- Two places in a mini drone need a thin, permanent bond that also takes up small unevenness. One shape should serve both.
- First place: a pouch cell under a flat plastic lid. The cell is 25 x 16 mm, its long edges are rounded at 1.8 mm, and it weighs 5.7 g with its circuit. The gap to the lid is 0.25 mm.
- Second place: a Wi-Fi module, 22 x 17 mm and 1.3 g, on a flat plastic deck, with the same gap.
- Both must stay put through a 1 m drop of the drone.
- The cell warms in use and must not be pierced or pinched.
- 400,000 pieces a year.

Double-sided foam tape bonds under a short press, with no glue to cure, and its soft core follows the pouch. It is 0.25 mm thick to fill the gap.

The cell sets the width. Its rounded edges leave 16 - 2 x 1.8 = 12.4 mm of flat, so the tape is 12 mm wide and bonds over its full width. At 18 mm long it stays inside both the cell and the module, with no sticky edge exposed. The area is about 215 mm², so the hanging cell loads it with only 0.3 kPa at rest; the drop needs a test.

The corners are rounded at 1 mm so they do not lift when the liner is peeled. Die cutting from roll suits a flat shape in this number.

CAD program (FreeCAD, mm):

```python
"""Foam tape."""

import FreeCAD as App
import Part
from FreeCAD import Vector

TAPE_L, TAPE_W, TAPE_T, PAD_CORNER = 18, 12, 0.25, 1

tape = Part.makeBox(TAPE_L, TAPE_W, TAPE_T, Vector(-TAPE_L / 2, -TAPE_W / 2, 0))
corners = [
    e for e in tape.Edges
    if e.BoundBox.ZLength > TAPE_T / 2
]
tape = tape.makeFillet(PAD_CORNER, corners)

result = tape
Part.show(result)
```
